This 550 mm rail carries one end of a gantry's bridge, up to about 140 N, on two hardened 10 mm round tracks whose axes lie 28 mm either side of its middle plane and 40 mm above its underside; the rims of the carriage's rollers come in to 31.15 mm from that plane between heights of 32 and 48 mm, and the carriage's underside passes at 50 mm. A 30 mm toothed belt runs out and back with its pitch lines at 46.5 and 11.5 mm, and a belt clamp 33.6 mm wide travels with the upper run, down to 42 mm. Housings bolt to both ends with four M5 screws, 13 mm either side of the middle at heights of 22.5 and 35.5 mm, feet and sensors must be fixable anywhere along the rail, and 600 are needed a year for dry indoor use.

Everything here runs the full length, so I extrude it in 6063-T6, saw it to 550 mm and tap only the ends.

The body is 60 mm wide, which leaves 1.15 mm to each roller rim. Each track lies in a groove that wraps 227 degrees of it, so it can't come out sideways, and the groove's lips are rolled onto it. The track can only slide in from the end, and a groove extruded at 9.98 mm, already closed on it, would be 0.02 mm too tight for that. So I extrude the groove at 10.2 mm, and the rolling then closes it. The groove's middle lies 0.1 mm farther out than the track's axis, so the rolling presses the track against the groove's inner side with its axis at 28 mm. The track stands 3 mm proud of the flank for the roller to grip.

On top, a trough 34.6 mm wide with its floor at 41.4 mm lets the belt clamp pass with 0.5 mm at each side and 0.6 mm below. The belt returns through a closed chamber from 8.3 to 15.5 mm high, out of reach of loose parts.

Four round ports are extruded at 4.2 mm, the tap drill for M5, so the end threads need no drilling; they are tapped 14 mm deep. T-slots in the underside and both flanks take nuts for feet, sensors and trays at any point. Hollow cells with walls of about 2 mm save mass.

CAD program (build123d, mm):

```python
"""Base rail."""

import math
from build123d import *

RAIL_L = 550
PITCH = {2: 0.4, 3: 0.5, 4: 0.7, 5: 0.8, 6: 1, 8: 1.25}


def grid(xs, ys):
    return [(x, y) for x in xs for y in ys]


def both(v):
    return (-v, v)


def rectangle(x0, x1, y0, y1, r=0):
    """Corners (x, y, radius), anticlockwise."""
    return [(x0, y0, r), (x1, y0, r), (x1, y1, r), (x0, y1, r)]


RAIL_W, RAIL_H, RAIL_TOP_W, RAIL_WALL = 60, 48, 54, 2
RAIL_SHOULDER_Z = 45.6
TRACK_D, TRACK_Y, TRACK_Z = 10, 28, 40
GROOVE_D = 10.2  # as extruded; its lips are rolled onto the track, which then rests on the groove's inner side
TROUGH_W, TROUGH_Z = 34.6, 41.4
RETURN_Z = (8.3, 15.5)  # chamber of the belt's return run
FLUTE_ZS, FLUTE_R = (17, 21, 25, 32.5), 1
PORT_Y, PORT_BOSS_R, PORT_DEPTH = 13, 4.5, 14  # M5 screw ports
PORTS = grid(both(PORT_Y), (22.5, 35.5))
SIDE_SLOT_Z, UNDER_SLOT_Y = 8.5, 18
SLOT_OPEN, SLOT_LIP, SLOT_W, SLOT_DEEP, SLOT_BEVEL = 5.2, 1.8, 8.6, 6.3, 1.6  # slot 5 of the 20 mm profile system
AXIS_Z = 29
HIGH = (Align.CENTER, Align.CENTER, Align.MAX)


def outline(corners, plane=Plane.XY):
    """A sketch through corners (x, y, radius)."""
    with BuildSketch() as flat:
        Polygon(*[c[:2] for c in corners], align=None)
        for x, y, r in corners:
            if r:
                fillet(flat.vertices().sort_by_distance((x, y, 0))[0], r)
    return plane * flat.sketch


def mouths(side, level, points):
    """Places on the face at that level which looks toward side ("+Z", "-X" ...); points give the other two coordinates in order."""
    k = "XYZ".index(side[1])
    normal = [float(side[0] + "1") * (i == k) for i in range(3)]
    return [Plane((*p[:k], level, *p[k:]), z_dir=normal).location for p in points]


def drilled(places, d, depth):
    with Locations(*places):
        Cylinder(d / 2, depth, align=HIGH, mode=Mode.SUBTRACT)


def t_slot():
    """Section of slot 5, opening toward -y."""
    half = [(SLOT_OPEN / 2, -1, 0), (SLOT_OPEN / 2, SLOT_LIP, 0), (SLOT_W / 2, SLOT_LIP, 0.3), (SLOT_W / 2, SLOT_DEEP - SLOT_BEVEL, 0),
            (SLOT_W / 2 - SLOT_BEVEL, SLOT_DEEP, 0)]
    return outline(half + [(-x, y, r) for x, y, r in half[::-1]])


def corners_of(wire):
    """The vertices at which a wire kinks."""
    edges = wire.order_edges()
    kinks = [a @ 1 for a, b in zip(edges, [*edges[1:], edges[0]]) if (a % 1).get_angle(b % 0) > 5]
    return [v for v in wire.vertices() if any((Vector(v) - k).length < 1e-4 for k in kinks)]


def rail_section():
    half, flank = RAIL_W / 2, RAIL_W / 2 - RAIL_WALL - FLUTE_R
    with BuildSketch() as cells:
        add(outline(rectangle(-flank, flank, RETURN_Z[1] + RAIL_WALL, TROUGH_Z - RAIL_WALL)))
        with Locations(*grid(both(PORT_Y), [RAIL_H / 2])):
            Rectangle(RAIL_WALL, RAIL_H, mode=Mode.SUBTRACT)
        with Locations(*PORTS):
            Circle(PORT_BOSS_R, mode=Mode.SUBTRACT)
        with Locations(*[(y, z + math.copysign(PORT_BOSS_R, z - AXIS_Z)) for y, z in PORTS]):
            Rectangle(2 * PORT_BOSS_R, 2 * PORT_BOSS_R, mode=Mode.SUBTRACT)
        with Locations(*grid(both(TRACK_Y), [TRACK_Z])):
            Circle(TRACK_D / 2 + RAIL_WALL, mode=Mode.SUBTRACT)
        fillet([v for wire in cells.wires() for v in corners_of(wire)], 1)
        add(outline(rectangle(*both(TROUGH_W / 2), *RETURN_Z, 1)))
        add(outline(rectangle(*both(UNDER_SLOT_Y - SLOT_W / 2 - RAIL_WALL), RAIL_WALL, SLOT_DEEP, 1)))
    side = [(half, 0, 1), (half, RAIL_SHOULDER_Z, 0.5), (RAIL_TOP_W / 2, RAIL_H, 1), (TROUGH_W / 2, RAIL_H, 0.4), (TROUGH_W / 2, TROUGH_Z, 0.5)]
    slot = t_slot()
    with BuildSketch() as section:
        add(outline(side + [(-y, z, r) for y, z, r in side[::-1]]))
        add(cells.sketch, mode=Mode.SUBTRACT)
        with Locations(*grid(both(TRACK_Y + (GROOVE_D - TRACK_D) / 2), [TRACK_Z])):
            Circle(GROOVE_D / 2, mode=Mode.SUBTRACT)
        with Locations(*grid(both(half), FLUTE_ZS)):
            Circle(FLUTE_R, mode=Mode.SUBTRACT)
        with Locations(*PORTS):
            Circle((5 - PITCH[5]) / 2, mode=Mode.SUBTRACT)
        with Locations(*grid(both(UNDER_SLOT_Y), [0]), *[Location((s * half, SIDE_SLOT_Z), s * 90) for s in both(1)]):
            add(slot, mode=Mode.SUBTRACT)
    return section.sketch


length = RAIL_L

section = rail_section()
with BuildPart() as rail:
    extrude(Plane.YZ.offset(-length / 2) * section, length, dir=(1, 0, 0))
    drilled(mouths("+X", length / 2, PORTS) + mouths("-X", -length / 2, PORTS), 5, PORT_DEPTH)

result = rail.part
```
